- In a robot's wrist, a flanged bearing cartridge carries one of two mitre gears. How deep it sits decides the gears' mesh. This part fills the gap under its flange.
- Gap: measured at assembly, nominally 0.5 mm.
- The flange rests in a recess of 110 mm with a flat floor. The cartridge's body, 82 mm across, passes through the middle.
- Four M4 screws on a 96 mm circle pass through the gap and clamp it.
- It lies in grease, must not settle under the screws, and may be changed when gears are renewed.
- One for each of 600 robots a year.

Castings and gears vary by tenths of a millimetre. Choosing a thickness at assembly is cheaper than holding every length that closely.

- A flat ring cut by laser from 304 shim stock needs no tooling. The same outline serves any thickness, with 0.5 mm as the nominal one.
- Steel doesn't settle under the screws as a soft gasket would, and stainless stock needs no coating that would alter the thickness.
- Outside it is 108 mm, 1 mm clear of the recess all round. Inside it is 83 mm, 0.5 mm clear of the cartridge.
- It is a full ring, so the flange is supported all round and can't tilt the gear.
- Four 4.5 mm holes let the screws through, and keep the ring in place once it is fitted.

The part in build123d (millimetres):

```python
"""Cartridge shim."""

from types import SimpleNamespace as Sizes
from build123d import *

UP = Rot()
RIGHT = Rot(90, 0, 0)


def ring(circle, count, start=0, at=UP):
    """Places on a bolt circle."""
    return [at * Rot(0, 0, start + 360 * k / count) * Pos(circle / 2, 0) for k in range(count)]


def on(frames, places, lift=0):
    """The places in each of the frames, lifted along their own z."""
    return [f * p * Pos(0, 0, lift) for f in (frames if isinstance(frames, list) else [frames]) for p in places]


SLIP = 0.12  # pilots above 100 are milled, not bored H7
SNUG = 0.02  # pilots that line a shaft up with a reducer are gauged, H6 on h5
CLEAR = {3: 3.4, 4: 4.5, 5: 5.5, 6: 6.6, 8: 9, 10: 11, 12: 13.5, 16: 17.5, 20: 24}
SPOT = {4: 8, 5: 10, 6: 11, 8: 15, 10: 17.5, 12: 19, 16: 26, 20: 38}
J4_SEAL = (170, 190, 13)
R4 = Sizes(pilot=190, play=SNUG, nose_play=SLIP, spigot=35, tail=0, flange_d=240, flange=40, nose_d=J4_SEAL[1], nose=45, hub=168, face=50, boss=110, bore=62, race=172,
           bolts=ring(216, 12, 15), screw=10, sink=0, out=ring(144, 12), out_screw=10, through=True, face_ring=158, ratio=81)
CARTRIDGE_D = 82
SHIM_T = 0.5
CARTRIDGE_SCREWS = ring(96, 4, 45)


def steps(start, *sizes):
    """Points (r, z) along a stepped round, from (diameter, end) pairs."""
    points = []
    for d, end in sizes:
        points += [(d / 2, start), (d / 2, end)]
        start = end
    return points


def outline(points, at=UP):
    """A sketch from corners (x, y) or (x, y, radius)."""
    with BuildSketch(Plane(at)) as sketch:
        turning = sum(p[0] * q[1] - q[0] * p[1] for p, q in zip(points, points[1:] + points[:1]))
        Polygon(*[p[:2] for p in points][::1 if turning > 0 else -1], align=None)
        for x, y, radius in (p for p in points if len(p) == 3):
            fillet(sketch.vertices().sort_by_distance((x, y, 0))[0], radius)
    return sketch.sketch


def spin(points, at=UP, mode=Mode.ADD):
    """Revolves a half section about z, at one place or several."""
    with BuildPart() as round_body:
        revolve(outline(points, RIGHT), Axis.Z)
    with Locations(*(at if isinstance(at, list) else [at])):
        add(round_body.part, mode=mode)


def clearance(places, size, depth, sink=0):
    """Holes for screws, counterbored by sink."""
    sizes = [(SPOT[size], -sink)] if sink else []
    spin([(0, 0), *steps(0, *sizes, (CLEAR[size], -depth)), (0, -depth)], places, Mode.SUBTRACT)


with BuildPart() as shim:
    with BuildSketch():
        Circle(R4.boss / 2 - 1)
        Circle(CARTRIDGE_D / 2 + 0.5, mode=Mode.SUBTRACT)
    extrude(amount=SHIM_T)
    clearance(on(UP, CARTRIDGE_SCREWS, SHIM_T), 4, SHIM_T)

result = shim.part
```
